Design the link that lets a watch clasp unfold: it joins the cover to the bottom blade and lies between them when shut.

Datum: centre of the wrist arc, x toward the hinge, z up. Both pins are 1.2 mm. One is at (-2.0, 53.1), between cover walls 18.2 mm apart; the other at (31.7, 39.8), between two knuckles 4.8 mm apart and 1.2 mm in outer radius. Below is the bottom blade, top at radius 50.7 over a bed 9.5 mm wide; the lands on both sides of it stand 0.5 mm higher. Above are the cover's walls, down to radius 51.6, and a housing floor at z = 51.7. A stud with a 4.6 mm foot rises through this space at x = 3.5, into a hole in the housing floor with 0.15 mm of play all round.

The cover must come down centred on the stud, so keep play at the pins small. A bracelet pull of 200 N puts up to about 110 N of thrust through the link; the stud takes the rest. Afterwards the pin spacing may have changed by 0.2 mm at most. 60,000 a year, in salt water.

There is 0.9 mm between the bed of the bottom blade and the cover's walls, so the link is 0.6 mm 316 sheet, quarter hard, arched at a mean radius of 51.15 mm. It is blanked, pressed and curled in one multi-slide run, and not annealed afterwards. Its length lies along the rolling direction, so every bend crosses the grain; the tightest has an inner radius of 0.6 mm, one sheet thickness, which this temper takes.

Its ends are curled round the pins with a 1.25 mm bore, so there is only 0.05 mm of play. At the cover the curl is 18.0 mm long and fills the space between the walls, which keeps the cover square. At the hinge a 4.6 mm tongue fits between the knuckles, and a joggle lifts it to the pin.

The arch is 9.0 mm wide. A 5.8 × 5.3 mm window passes the stud and leaves 1.85 mm on each side.

At the joggle the link is only 4.6 mm wide and 1.6 mm off the line of the pins, and this sets the temper. Annealed 316 yields at about 230 MPa, and the tongue would yield right through at 230 × 4.6 × 0.6² / 4 = 95 N·mm, which is 95 / 1.6 = 60 N, not 110 N. Quarter hard, with a yield of at least 515 MPa, it holds to 515 × 4.6 × 0.6² / 4 = 213 N·mm, which is 213 / 1.6 = 133 N. At 110 N the elastic sum gives 110 × 1.6 / 0.276 = 638 MPa, so the faces of the tongue yield, about 0.08 mm deep. The arch is worse off, as it stands up to 2.5 mm off the line of the pins and bows further under thrust. It buckles at about π² × 193 000 × 0.162 / 36.2² = 235 N, so 110 N would take the bow to 2.5 / (1 − 110 / 235) = 4.7 mm. That is 110 × 4.7 = 517 N·mm, but the arch yields right through at 515 × 9.0 × 0.6² / 4 = 417 N·mm. Alone, the link would fold at 110 N: it relies on the stud.

The stud comes in early, as the link springs: 110 N would close the pins by at least 0.4 mm. With 0.15 mm of play, the housing floor meets the stud at about 40 N. The joggle then sees 40 × 1.6 / 0.276 = 232 MPa, and the arch, bowed to 3.0 mm, 40 × 3.0 / 0.54 = 222 MPa. Both are less than half the yield of 515 MPa, so the pin spacing stays within the 0.2 mm allowed. The set is to be tested.

The stud then takes about 160 N of the pull, not 90 N. Before the link is made, the stud and its weld must be sized for the full 200 N, and the play must be held to 0.15 mm. Neither is in the model below: it draws only the link, without the stud, its weld or the hole in the housing floor.

The model, in CadQuery:

```python
"""Middle blade."""

from math import asin, atan2, copysign, cos, degrees, hypot, radians, sin
import cadquery as cq


def polar(radius, angle):
    """A place in the side view; the angle counts from straight up toward +x."""
    return cq.Vector(sin(radians(angle)), cos(radians(angle))) * radius


WRIST_R = 50
WRIST = cq.Vector(0, 0)
PLAY = 0.1
THIN = 0.6                                                            # 316, quarter hard, rolled along the blade: annealed, the joggle would yield
BEND_R, FLAT = 1.5 * THIN, 0.7                                        # to the middle of the sheet; straight between two bends
PIN_D = 1.2                                                           # shanks
CURL_PLAY = 0.05                                                      # curls are sized on a mandrel, so that the cover comes down on the stud
CURL_R, CURL, CURL_TIP = (PIN_D + CURL_PLAY + THIN) / 2, 255, 0.7
COVER_PIN = cq.Vector(-2, 53.1)
HINGE_R, HINGE_A = 50.9, 38.5
HINGE_PIN = polar(HINGE_R, HINGE_A)
BRACELET_W = 18                                                       # standard 18 mm bracelet end
INSIDE_Y = BRACELET_W / 2 + PLAY
BUTTON = cq.Vector(3.25, 52.9)
STUD_X = BUTTON.x + 0.25
BED_R = WRIST_R + PLAY + THIN / 2
KNUCKLE_Y0 = 2.4
MIDDLE_R = BED_R + THIN + 1.5 * PLAY
MIDDLE_Y, TONGUE_Y = 4.5, KNUCKLE_Y0 - PLAY
JOGGLE_A, JOGGLE_RUN = 33.6, 1.7
HEAD_Y, HEAD_Z, SHOULDER_L = INSIDE_Y - PLAY, 52.4, 3.0
MIDDLE_WINDOW_X, MIDDLE_WINDOW = STUD_X + 2 * PLAY, (5.8, 5.3)


def wrap(circles, first, last):
    """The arcs (centre, radius, start, sweep) of a strip led round circles, clockwise where the radius is negative; first and last are the sweeps of its end arcs."""
    ways = [degrees(atan2((b - a).y, (b - a).x) - asin((rb - ra) / (b - a).Length)) for (a, ra), (b, rb) in zip(circles, circles[1:])]
    hands = [1 if r > 0 else -1 for _, r in circles]
    ways = [ways[0] - hands[0] * first, *ways, ways[-1] + hands[-1] * last]
    return [(c, abs(r), w0 - 90 * h, h * (h * (w1 - w0) % 360)) for (c, r), h, w0, w1 in zip(circles, hands, ways, ways[1:])]


def beside(arc, part, left, ahead=0):
    """A point at a part of the arc's sweep, moved to the left of the way and ahead along it."""
    centre, radius, start, sweep = arc
    hand = copysign(1, sweep)
    a = radians(start + part * sweep)
    point = centre + cq.Vector(cos(a), sin(a)) * (radius - hand * left) + cq.Vector(-sin(a), cos(a)) * (hand * ahead)
    return point.x, point.y


def strip(arcs, run_in, run_out, y=0):
    """Side view of thin sheet that follows the arcs, with straight ends."""
    t = THIN / 2
    side = cq.Workplane("XZ", origin=(0, y, 0)).moveTo(*beside(arcs[0], 0, t, -run_in))
    for arc in arcs:
        side = side.lineTo(*beside(arc, 0, t)).threePointArc(beside(arc, 0.5, t), beside(arc, 1, t))
    side = side.lineTo(*beside(arcs[-1], 1, t, run_out)).lineTo(*beside(arcs[-1], 1, -t, run_out))
    for arc in reversed(arcs):
        side = side.lineTo(*beside(arc, 1, -t)).threePointArc(beside(arc, 0.5, -t), beside(arc, 0, -t))
    return side.lineTo(*beside(arcs[0], 0, -t, -run_in)).close()


def middle_arcs():
    riser = cq.Vector(COVER_PIN.x + CURL_R + BEND_R, hypot(MIDDLE_R + BEND_R, FLAT))
    up = polar(hypot(MIDDLE_R + BEND_R, FLAT), JOGGLE_A)
    over = polar(HINGE_R + CURL_R - BEND_R, JOGGLE_A + degrees(JOGGLE_RUN / HINGE_R))
    return wrap([(COVER_PIN, -CURL_R), (riser, BEND_R), (WRIST, -MIDDLE_R), (up, BEND_R), (over, -BEND_R), (HINGE_PIN, -CURL_R)], CURL, CURL)


arcs = middle_arcs()

head = strip(arcs[:3], CURL_TIP, SHOULDER_L, y=-TONGUE_Y).extrude(HEAD_Y - TONGUE_Y)
head = head.cut(
    cq.Workplane("XZ", origin=(COVER_PIN.x + CURL_R - THIN / 2 - PLAY / 2, -MIDDLE_Y, HEAD_Z - WRIST_R))
    .rect(WRIST_R, WRIST_R, centered=False)
    .extrude(HEAD_Y)
)

blade = (
    strip(arcs, CURL_TIP, CURL_TIP)
    .extrude(TONGUE_Y, both=True)
    .union(head)
    .union(head.mirror("XZ"))
)

# the stud passes through
window = (
    cq.Workplane("XY", origin=(MIDDLE_WINDOW_X, 0, MIDDLE_R))
    .slot2D(*MIDDLE_WINDOW)
    .extrude(1, both=True)
)

result = blade.cut(window)
```
